A greased ball rail stands upright over battery sheets. Whatever grease creeps down it must be caught before it falls.

Measure from the rail's centreline, its lower end and the face it is screwed to.
- The rail is 15 mm wide and stands 12.5 mm off that face.
- The plate behind it is 10.5 mm thick, and its lower edge is level with the rail's end. That edge has two M4 threads, 9.5 mm deep, 6 mm either side of the centreline and 5.25 mm behind the face.
- A moving plate passes 24 mm in front of the face and must not be touched.
- Below the rail's end, 15 mm of height is free.
- It carries only its own weight and a little grease, and is emptied by hand.
- 200 a year.

The tray is a cup 30 mm wide, 18 mm deep and 8 mm high, open at the top, with its rim against the rail's end. It overlaps the rail by 7.5 mm on each side. In front it ends 18.5 mm from the mounting face, which leaves 5.5 mm to the moving plate. The hollow is 6.5 mm deep and holds about 2.5 ml.

I mill it from 6061-T6 in one piece with its tab, so there is no seam to leak. Walls and floor are 1.5 mm. The hollow's 3.5 mm corner radii suit a small cutter and wipe clean, and the outer lower edges are rounded.

The 2 mm tab is level with the rim and lies flat under the plate's edge. Its two slots, 6.5 x 4.5 mm, let the tray shift 1.25 mm either way before the M4 screws are tightened.

The model, in CadQuery:

```python
"""Drip tray, drawn upside down: z runs down from the rim, which lies at the rail's end.

x runs from the rail's centreline, and y toward the plate from the tray's middle, 9.5 mm in front of the mounting face.
RAIL_X, PLATE_Z, TRAY_FROM_Z, TRAY_TO_Z and TRAY_Z are places in the whole machine; PLATE_Z is the mounting face.
"""

import cadquery as cq

CLEAR = {2: 2.4, 3: 3.4, 4: 4.5, 5: 5.5}
PLATE_Z = 29
PLATE_T = 10.5
EDGE_HOLE_Z = PLATE_T / 2
RAIL_X = -17
TRAY_W, TRAY_FROM_Z, TRAY_TO_Z, TRAY_R = 30, 10.5, 28.5, 2
TRAY_H, TRAY_WALL, TAB_T = 8, 1.5, 2
TAB_W, TAB_PITCH, TAB_SLOT_L = 22, 12, 6.5
TRAY_L = TRAY_TO_Z - TRAY_FROM_Z
TRAY_Z = (TRAY_FROM_Z + TRAY_TO_Z) / 2
TAB_END, TAB_SLOT_Y = PLATE_Z + PLATE_T - TRAY_Z, PLATE_Z + EDGE_HOLE_Z - TRAY_Z
TAB_SCREW_XS = (RAIL_X - TAB_PITCH / 2, RAIL_X + TAB_PITCH / 2)


def tray_hollow():
    return (
        cq.Workplane("XY")
        .rect(TRAY_W - 2 * TRAY_WALL, TRAY_L - 2 * TRAY_WALL)
        .extrude(TRAY_H - TRAY_WALL)
        .edges("|Z")
        .fillet(3.5)
    )


tray = (
    cq.Workplane("XY")
    .rect(TRAY_W, TRAY_L)
    .extrude(TRAY_H)
    .edges("|Z")
    .fillet(TRAY_R)
    .faces(">Z")
    .edges()
    .fillet(TRAY_R - 0.01)
)

tab_slots = (
    cq.Workplane("XY")
    .pushPoints([(x - RAIL_X, TAB_SLOT_Y) for x in TAB_SCREW_XS])
    .slot2D(TAB_SLOT_L, CLEAR[4], 90)
    .extrude(TAB_T)
)
tab = (
    cq.Workplane("XY")
    .center(0, TAB_END / 2)
    .rect(TAB_W, TAB_END)
    .extrude(TAB_T)
    .edges("|Z and >Y")
    .fillet(TRAY_R)
    .cut(tab_slots)
)

result = tray.union(tab).cut(tray_hollow())
```
